The pilot's camera in a quadcopter should tilt under a finger when its screws are slack and stay put when they are tight. Between each flank of the camera and the housing there is a gap of 2.9 mm to fill.

The outer 0.9 of the gap is a channel in the housing, open below. From the camera's pivot as datum, it is 11.2 wide at the top, where it ends round at 5.7 above, and widens evenly to 12.0 at 17.6 below. The frame's floor closes it at 14 below.

Two M2 screws per side pass through curved slots in the housing into the camera, 3.1 from the pivot. They start directly above and below it and travel 40° as the camera tilts up. Each flank of the camera is flat over 11 mm of height, from 2 ahead of the pivot to 8 behind. The camera weighs 8 g and sees 10 g in flight. Two per machine, 2,000 a year.

Friction has to come from something soft, so this is a shim of 3 mm rubber sheet in the 2.9 gap. The camera's flat flank bears on about 55 mm² of it beside the slots, so the 0.1 squeeze gives roughly 5 MPa x 0.033 x 55 mm² = 9 N a side. That holds an 8 g camera, yet a finger can still turn it. Tightening the screws adds the rest. Sheet sold as 3 mm may be 0.3 thinner or thicker, though. At 2.7 the shim lies loose until the screws are tight, and at 3.3 it presses with 5 MPa x 0.12 x 55 mm² = 33 N a side, which is stiff for a finger. So the sheet must be measured first, and only 2.95 to 3.1 is cut, which presses with 5 to 18 N a side.

The screws go in last, through the housing's slots, and a shim that had turned or slipped down would bar their way. So it copies the channel's outline and runs from the round top down to the floor, 19.7 long, where it can neither turn nor drop. The housing gets its camera before it goes onto the floor, so it is held upside down until the screws are in.

Two straight slots, 4.6 x 2.5, are centred on the middle of the 40° travel. A 2 mm screw moving 2.2 along its arc needs 4.2 of length, and the arc's rise of 0.2 fits within the width.

With a flat outline and two slots it is quickly cut by laser, and the same piece fits both sides.

The part in FreeCAD (millimetres):

```python
"""Camera insert. Fills its channel down to the floor, so that its slots lie over the housing's; the camera turns against it.

Drawn from the side about the camera's pivot: x points to the rear, y up.
"""

import math

import FreeCAD as App
import Part
from FreeCAD import Vector

CAMERA_PIVOT = (-55.5, 20)  # y and z in the whole machine; heights count from the ground
CAMERA_TILT_MOST = 40
SKID_H = 6
ARM_Z = SKID_H
BUMPER_Z = 2.4
CHANNEL_R, CHANNEL_FLARE = 5.7, 0.3  # channels that key the camera's soft inserts
INSERT_T = 3
INSERT_SLOT = (4.6, 2.5)
CAMERA_SCREW_R = 3.1


def insert_channel(floor):
    """Side view of the channel up which a camera insert slides, about the camera's pivot, from the height floor up."""
    mouth, low = CHANNEL_R + CHANNEL_FLARE, BUMPER_Z - CAMERA_PIVOT[1]
    corner, r = CHANNEL_R - 0.1, CHANNEL_R - 0.3
    lean = math.atan2(mouth - corner, CHANNEL_R - low)  # of the sides, from upright
    t = r * math.tan((math.pi / 2 - lean) / 2)  # from the sharp corner to the ends of its arc
    middle = (lean + math.pi / 2) / 2

    foot = (corner + (CHANNEL_R - floor) * math.tan(lean), floor)
    side = (corner + t * math.sin(lean), CHANNEL_R - t * math.cos(lean))
    bend = (corner - t + r * math.cos(middle), CHANNEL_R - r + r * math.sin(middle))
    top = (corner - t, CHANNEL_R)

    right = [Vector(x, y, 0) for x, y in (foot, side, bend, top)]
    left = [Vector(-x, y, 0) for x, y in (foot, side, bend, top)]
    edges = [
        Part.LineSegment(left[0], right[0]),
        Part.LineSegment(right[0], right[1]),
        Part.Arc(right[1], right[2], right[3]),
        Part.LineSegment(right[3], left[3]),
        Part.Arc(left[3], left[2], left[1]),
        Part.LineSegment(left[1], left[0]),
    ]
    return Part.Face(Part.Wire([e.toShape() for e in edges]))


def screw_slot():
    """A slot across the x axis, at the camera screws' distance from the pivot."""
    x, w = CAMERA_SCREW_R - 0.1, INSERT_SLOT[1] / 2
    h = INSERT_SLOT[0] / 2 - w
    a, b = Vector(x + w, -h, 0), Vector(x + w, h, 0)
    c, d = Vector(x - w, h, 0), Vector(x - w, -h, 0)
    edges = [
        Part.LineSegment(a, b),
        Part.Arc(b, Vector(x, h + w, 0), c),
        Part.LineSegment(c, d),
        Part.Arc(d, Vector(x, -h - w, 0), a),
    ]
    face = Part.Face(Part.Wire([e.toShape() for e in edges]))
    return face.extrude(Vector(0, 0, INSERT_T))


camera_insert = insert_channel(ARM_Z - CAMERA_PIVOT[1]).extrude(Vector(0, 0, INSERT_T))
for turn in (0, 180):
    angle = 90 - CAMERA_TILT_MOST / 2 + turn
    camera_insert = camera_insert.cut(screw_slot().rotated(Vector(0, 0, 0), Vector(0, 0, 1), angle))

result = camera_insert
Part.show(result)
```
